Behind the dark face plate of a toy sits a piece that spreads the light of seven small lamps into the plate's cut-out eyes, nose, mouth and whiskers, and into a 0.5 mm gap round the plate. It also holds the face on the head. Depths count from the plate's front; positions count from the midpoint between two screws, 14 mm to each side.

The plate is 1.4 mm thick, and its two screw bosses, 4.4 mm across at the tip, end at 6.6 mm. Across its mouth run bridges 0.8 mm wide, 0.6 mm below the front. The frame round it ends at 2.8 mm, rests on the head's rim and carries the plate on six tabs, each 4 mm wide. The head's inner walls, at 3 mm depth, lie about 19 mm below and 25 mm above the midpoint and close in toward the face. The lamp board's front is at 7.6 mm, and its infrared receiver, 12 mm above the midpoint, needs a clear view to the plate. Screws come through the board from behind. Plan for 60,000 a year.

Opal polycarbonate spreads the light and is tough enough to be the clamp as well. The body is a 1.4 mm sheet at 3 mm depth, 0.2 mm behind the frame, and it reaches 0.5 mm past the frame's opening so that the gap round the plate is lit too.

Raised lines fill the plate's openings with 0.15 mm of room each side and end 0.1 mm below its front. They are notched over the mouth's bridges. A 7.5 mm hole gives the receiver its view.

Two cups take the plate's bosses. Their 1 mm floors lie between boss and board, so each screw pulls board, diffuser and plate together. Four feet, 7 mm wide, are cut to the head's inner walls. Since those walls close in toward the face, the feet cannot pull through, and the face stays on without a screw in the head itself.

The part in build123d (millimetres):

```python
"""Diffuser. Opal PC. It reaches under the gap round the face plate, and its raised lines fill the windows.

z = 0 is the plate's front, and +z points out of the face; +y points up it. The midpoint between the screws lies at x = 0, y = 20.
"""

import functools
import math
from build123d import *

WALL = 1.8
CLEAR_D = 2.5
WELL_D = 4.7  # bore of the cups, which take the plate's bosses
WELL_WALL = 1.25
FACE_SLOPE = 43
CHIN_Y, CHIN_Z = -41.3, 188.6
FACE_OUTLINE = [(0, 1), (12, 1.3), (24, 3.2), (34, 6.6), (39.3, 12.3), (40.2, 21), (38.3, 31), (34.8, 40), (31.3, 46.8), (28.8, 50.8), (25.6, 47.4), (21.5, 45.4), (12, 45.4), (0, 45.4)]
PLATE_OUTLINE = [(0, 5.5), (12, 5.7), (24, 7.5), (33.5, 11.5), (36, 19), (34.3, 28), (30.5, 36.5), (22, 40.5), (11, 41.4), (0, 41.4)]
RIM_MARGIN = 1  # white rim round the bezel
BEZEL_T = 1.6
PLATE_T = 1.4
PLATE_GAP = 0.25
EYE, EYE_W = [(21, 34.3), (9, 28), (21.4, 24)], 2.9
WHISKERS, LINE_W = [[(21.4, 19.3), (30.4, 20.3)], [(21.4, 16.3), (30.4, 15.4)]], 1.7
LIP = [(0, 23), (3.6, 20.6), (7, 22.8)]
NOSE, NOSE_D = (0, 23.5), 2.4
TONGUE = [(0, 15.8), (2.4, 17.1), (4.2, 20.4)]
MOUTH_BRIDGE_Y = (18.3, 19.1)
FACE_SCREWS = [(-14, 20), (14, 20)]
FACE_BOSS_DEPTH = 6.6
DIFFUSER_DEPTH, DIFFUSER_T = 3, 1.4
DIFFUSER_FOOT_X, DIFFUSER_FOOT_W, DIFFUSER_FOOT_ENDS = 11, 7, (0.6, 45.5)
CUP_FLOOR = 1
FRONT_RECEIVER, FRONT_RECEIVER_D = (0, 32), 7.5  # looks through the face plate, whose black dye passes infrared
TOWER_HALF = 41
TOWER_PLAN = [(0, 0), (12, 0.2), (24, 1.5), (34.5, 3.8), (40.3, 9.5), (40.7, 19), (40.9, 30), (41.15, 42), (41.1, 49.5), (36.5, 65), (29, 69), (20, 73), (10, 73), (0, 73)]
TOWER_ROWS = [(-38.3, 22, -1.8, 0, 0, 0), (-39.3, 24.3, -1, 0, 0, 0), (-40.1, 27.5, -0.3, 0, 0, 0), (-40.4, 33, 0, 0, 0, 0), (-40.4, 45, 0, 0, 0, 0),
              (-39.9, 60, -0.1, 0, 0, 0), (-38.4, 85, -0.3, 0, 0, 0), (-37.5, 120, -0.4, 0, 0, 0), (-37.5, 145, -0.4, 0, 0, 0), (-38.2, 165, -0.35, 6, 0, 0),
              (-39.4, 177, -0.25, 11, 0, 1), (-40.1, 183.5, 0.25, 16.5, 0.23, 2.2)]


def level(z):
    return Plane.XY.offset(z)


def tilted(y, z, tilt):
    """A plane that rises toward the rear."""
    return Plane((0, y, z), (1, 0, 0), (0, -math.sin(math.radians(tilt)), math.cos(math.radians(tilt))))


def both(x, *rest):
    return [(-x, *rest), (x, *rest)]


def pad(plane, us, vs, height, draft=0, radius=0, mode=Mode.ADD):
    """Feature: a rectangle, extruded. Draft narrows it away from the plane."""
    with BuildSketch(plane) as sketch:
        with Locations((sum(us) / 2, sum(vs) / 2)):
            size = abs(us[1] - us[0]), abs(vs[1] - vs[0])
            RectangleRounded(*size, radius) if radius else Rectangle(*size)
    return extrude(sketch.sketch, height, taper=draft, mode=mode)


def rounds(plane, places, d, height, draft=0, mode=Mode.ADD):
    """Feature: bosses or holes of diameter d at the plane. Draft narrows them away from it."""
    axes = [Plane(plane.from_local_coords(place), plane.x_dir, plane.z_dir * math.copysign(1, height)) for place in places]
    far = d / 2 - abs(height) * math.tan(math.radians(draft))
    return add([Solid.make_cone(d / 2, far, abs(height), axis) if draft else Solid.make_cylinder(d / 2, abs(height), axis) for axis in axes], mode=mode)


def eased(rows, last_steps=0, most_steps=4):
    """More rows, on curves that pass through the given ones and never overshoot them."""
    spans = [math.dist(a[:2], b[:2]) for a, b in zip(rows, rows[1:])]
    rates = [[(v - u) / h for u, v in zip(a, b)] for a, b, h in zip(rows, rows[1:], spans)]
    slopes = [rates[0], *([2 * p * q / (p + q) if p * q > 0 else 0 for p, q in zip(a, b)] for a, b in zip(rates, rates[1:])), rates[-1]]
    out = []
    for k, h in enumerate(spans):
        steps = last_steps if last_steps and k == len(spans) - 1 else min(max(round(h / 5), 2), most_steps)
        for t in (i / steps for i in range(steps)):
            out.append(tuple((1 + 2 * t) * (1 - t) ** 2 * a + t * (1 - t) ** 2 * h * p + t * t * (3 - 2 * t) * b + t * t * (t - 1) * h * q
                             for a, b, p, q in zip(rows[k], rows[k + 1], slopes[k], slopes[k + 1])))
    return out + [rows[-1]]


def inset_points(half, inset, stretch=1):
    """A half outline moved inward; stretch moves it further along y than along x."""
    ring = [Vector(-half[1][0], half[1][1]), *map(Vector, half), Vector(-half[-2][0], half[-2][1])]
    out = []
    for a, b, c in zip(ring, ring[1:], ring[2:]):
        way = ((b - a).normalized() + (c - b).normalized()).normalized()
        shift = inset / math.sqrt(way.dot((b - a).normalized()))
        out.append((b.X - way.Y * shift, b.Y + way.X * shift * stretch))
    return out


def curve(points, plane):
    spans = len(points) - 3
    return Edge.make_bspline([plane.from_local_coords(p) for p in points], [0, 0, 0, *range(spans + 1), spans, spans, spans], 3)


def outline(half, inset=0, plane=Plane.XY, stretch=1, joint=5):
    """A smooth closed outline from the control points of its right half: two splines, which meet at the point 'joint' and at its mirror image."""
    right = [Vector(point) for point in inset_points(half, inset, stretch)]
    left = [Vector(-point.X, point.Y) for point in right]
    edges = []
    for p in (left[joint + 1:0:-1] + right[:joint + 2], right[joint - 1:-1] + left[:joint - 2:-1]):
        edges.append(curve([(p[0] + p[1] * 4 + p[2]) / 6, (p[1] * 2 + p[2]) / 3, *p[2:-2], (p[-2] * 2 + p[-3]) / 3, (p[-1] + p[-2] * 4 + p[-3]) / 6], plane))
    return Wire(edges)


FACE = tilted(CHIN_Y, CHIN_Z, FACE_SLOPE)
RIM_OUTLINE = inset_points(FACE_OUTLINE, -RIM_MARGIN)
RIM_STRETCH = 1 / math.cos(math.radians(FACE_SLOPE))


@functools.cache
def tower_body(inset):
    """The head and the tower that carries it, as one solid, inset from their skin. Inset by WALL, it is the room inside the walls."""
    chin = FACE.from_local_coords((0, 0, -BEZEL_T))
    sections = []
    side_start, back = TOWER_PLAN[5][1], TOWER_PLAN[-1][1]
    rearward = [max(s - side_start, 0) / (back - side_start) for _, s in TOWER_PLAN]
    for y, z, gain, tilt, share, flare in eased([*TOWER_ROWS, (chin.Y, chin.Z, 0, FACE_SLOPE, 1, 0)], 8):
        half = [((1 - share) * x * (1 + gain / TOWER_HALF) + share * u + flare * rear * (x > 0), (1 - share) * s + share * v)
                for (x, s), (u, v), rear in zip(TOWER_PLAN, RIM_OUTLINE, rearward)]
        sections.append(outline(half, inset, tilted(y, z, tilt), 1 + (RIM_STRETCH - 1) * tilt / FACE_SLOPE))
    return Solid.make_loft(sections)


def face_windows(shrink):
    """Eyes, whiskers, nose and mouth: the openings that the lamps shine through."""
    with BuildSketch() as windows:
        for way in (-1, 1):
            sided = lambda points: [(way * x, y) for x, y in points]
            for line, width in ((EYE[:2], EYE_W), (EYE[1:], EYE_W), (TONGUE[1:], LINE_W), *((whisker, LINE_W) for whisker in WHISKERS)):
                a, b = map(Vector, sided(line))
                SlotCenterPoint((a + b) / 2, b, width - 2 * shrink)
            SlotArc(Edge.make_three_point_arc(*sided(LIP)), LINE_W - 2 * shrink)
        left, right = both(*TONGUE[1])
        SlotArc(Edge.make_three_point_arc(left, TONGUE[0], right), LINE_W - 2 * shrink)
        with Locations(NOSE):
            Circle(NOSE_D / 2 - shrink)
    return windows.sketch


underside = -DIFFUSER_DEPTH - DIFFUSER_T
with BuildPart() as diffuser:
    for x in (-DIFFUSER_FOOT_X, DIFFUSER_FOOT_X):  # four feet bear inside the head's rim and hold the face on
        pad(level(underside), (x - DIFFUSER_FOOT_W / 2, x + DIFFUSER_FOOT_W / 2), DIFFUSER_FOOT_ENDS, DIFFUSER_T)
    add(FACE.to_local_coords(tower_body(WALL)), mode=Mode.INTERSECT)
    extrude(Face(outline(PLATE_OUTLINE, -3 * PLATE_GAP, level(underside))), DIFFUSER_T, dir=(0, 0, 1))
    extrude(face_windows(0.15).moved(Pos(0, 0, -DIFFUSER_DEPTH)), DIFFUSER_DEPTH - 0.1, dir=(0, 0, 1))
    pad(level(0), (-LIP[-1][0], LIP[-1][0]), (MOUTH_BRIDGE_Y[0] - 0.15, MOUTH_BRIDGE_Y[1] + 0.15), -PLATE_T - 0.15, mode=Mode.SUBTRACT)
    rounds(level(underside), [FRONT_RECEIVER], FRONT_RECEIVER_D, DIFFUSER_T, mode=Mode.SUBTRACT)
    rounds(level(underside), FACE_SCREWS, WELL_D + 2 * WELL_WALL, -FACE_BOSS_DEPTH - CUP_FLOOR - underside, 1)
    rounds(level(-FACE_BOSS_DEPTH), FACE_SCREWS, WELL_D, FACE_BOSS_DEPTH - DIFFUSER_DEPTH, -1, Mode.SUBTRACT)
    rounds(level(-FACE_BOSS_DEPTH), FACE_SCREWS, CLEAR_D, -CUP_FLOOR, mode=Mode.SUBTRACT)

result = diffuser.part
```
